Please design the block that holds the wheel end of the feed in a hand-cranked pencil hardness tester. Measure from its inner face, heights from the base's top, y from the lead screw's axis.

The screw's axis is 16 mm up. Its 10 mm journal runs in a 6800 bearing (10 x 19 x 5), flush with the inner face, and goes on through to the handwheel. The wheel's hub turns 14.7 mm out; two 24 x 1 mm thrust washers and a 0.7 mm wave washer fit between hub and block. Two 10 mm guide rods, 23 mm up at y = ±30.5, enter by 10.25 mm and must be locked; the base has key holes under them, 5.5 mm out. M5 screws come up through the base at y = ±20, 7 mm out. The block is slid about 0.3 mm along the rods to take up end play.

If someone cranks on at the end of the feed, a 5 mm stop pin hits the inner face at y = 14.5, 16 mm up, with roughly 250 N. Expect alcohol wiping. Quantity: 300 a year.

Screw and rods must lie parallel, so their three seats open on one face and can be bored in one holding. At 300 a year that means a milled block of 6061-T6, 14 x 100 x 32 mm, anodised with the fits masked.

The bearing's seat is 18.99 mm, a light press, and 5 mm deep. A 15 mm relief goes 2 mm deeper, so the outer ring has a shoulder and the inner ring turns free. The journal passes through an 11 mm hole.

The rod seats are 11 mm deep, which leaves 0.75 mm behind each rod for the end-play setting. M5 set screws from below lock the rods.

The thrust washers lie in a recess 24.5 mm across and 2 mm deep. Without it the block could be only 12 mm thick, with 1 mm left behind the rod seats.

The stop pin's blow tips the block with 250 x 0.016 = 4 N·m. Over the 7 mm from screws to outer edge that is about 570 N, shared by two M5 threads.

The part in OpenSCAD (millimetres):

```openscad
// Head block.

$fn = 96;

PITCH = [[3, 0.5], [4, 0.7], [5, 0.8], [6, 1], [8, 1.25], [10, 1.5]];  // ISO 261 coarse
BEARING_6800 = [10, 19, 5];  // bore, outside, width
WHEEL_THRUST = [10.1, 24, 1];  // hardened washers, one on each side of a wave spring, greased
WHEEL_RECESS = [WHEEL_THRUST[1] + 0.5, 2 * WHEEL_THRUST[2]];  // their room: across, deep
SEAT = 0.01;  // the seats of pressed bearings are so much under size (N7)
EDGE = 0.6;  // bright chamfer on the aluminium bars
LEAD_IN = 0.3;  // chamfer at the mouth of a seat
BLOCK_ENGAGED = 12.5;
BASE_T = 13;
FOOT_H = 22;
BASE_TOP = FOOT_H + BASE_T;
BLOCK_T = 14;
BLOCK_W = 100;
BLOCK_H = 32;
BLOCK_R = 7;
BLOCK_SCREW_Y = 20;
ROD_D = 10;
ROD_Y = 30.5;
ROD_Z = 58;
ROD_SEAT = 11;
LEAD_Z = 51;
BEARING_RELIEF_D = 15;
BEARING_RELIEF = 7;
LEAD_PASSAGE_D = 11;
SIDES = [-1, 1];
eps = 0.01;  // overlap of cutters

function round_tenth(x) = round(10 * x) / 10;

// How much deeper the tap goes than the screw, and the drill than the tap.
function run_out(m) = round_tenth(1.6 * lookup(m, PITCH));

// A flat-bottomed or through hole, down from the origin.
module bore(d, depth) {
    translate([0, 0, -depth])
        cylinder(d = d, h = depth + eps);
}

// A reamed or bored hole with a lead-in.
module seat(d, depth) {
    bore(d, depth);
    translate([0, 0, -2 * LEAD_IN])
        cylinder(r1 = d / 2 - LEAD_IN, r2 = d / 2 + 2 * LEAD_IN, h = 3 * LEAD_IN);
}

// A blind hole that ends in the drill's point.
module drill(d, depth) {
    rotate_extrude()
        polygon([[0, -depth - 0.3 * d], [d / 2, -depth], [d / 2, eps], [0, eps]]);
}

// A blind tapped hole.
module tap(m, engaged) {
    bore(m, engaged + run_out(m));
    drill(round_tenth(m - lookup(m, PITCH)), engaged + 2 * run_out(m));
}

// The block's face, drawn in at the top and the sides.
module outline(inset = 0) {
    hull() {
        translate([-BLOCK_W / 2 + inset, 0])
            square([BLOCK_W - 2 * inset, BLOCK_H - BLOCK_R]);
        for (s = SIDES)
            translate([s * (BLOCK_W / 2 - BLOCK_R), BLOCK_H - BLOCK_R])
                circle(BLOCK_R - inset);
    }
}

// The bar with its rounded top corners and chamfered edges.
module blank() {
    translate([-BLOCK_T, 0, 0])
        rotate([90, 0, 90])
            hull() {
                linear_extrude(BLOCK_T)
                    outline(EDGE);
                translate([0, 0, EDGE])
                    linear_extrude(BLOCK_T - 2 * EDGE)
                        outline();
            }
}

// Origin under the middle of the inner face, which looks along +x.
module end_block() {
    difference() {
        blank();
        translate([0, 0, LEAD_Z - BASE_TOP])
            rotate([0, 90, 0]) {
                seat(BEARING_6800[1] - SEAT, BEARING_6800[2]);  // 6800 bearing
                bore(BEARING_RELIEF_D, BEARING_RELIEF);
            }
        for (s = SIDES) {
            translate([0, s * ROD_Y, ROD_Z - BASE_TOP])
                rotate([0, 90, 0])
                    seat(ROD_D, ROD_SEAT);
            translate([-ROD_SEAT / 2, s * ROD_Y, 0])
                rotate([180, 0, 0])
                    bore(5, ROD_Z - BASE_TOP);  // M5 set screw
            translate([-BLOCK_T / 2, s * BLOCK_SCREW_Y, 0])
                rotate([180, 0, 0])
                    tap(5, BLOCK_ENGAGED);
        }
    }
}

difference() {
    end_block();
    translate([-BLOCK_T, 0, LEAD_Z - BASE_TOP])
        rotate([0, -90, 0]) {
            bore(LEAD_PASSAGE_D, BLOCK_T);
            bore(WHEEL_RECESS[0], WHEEL_RECESS[1]);
        }
}
```
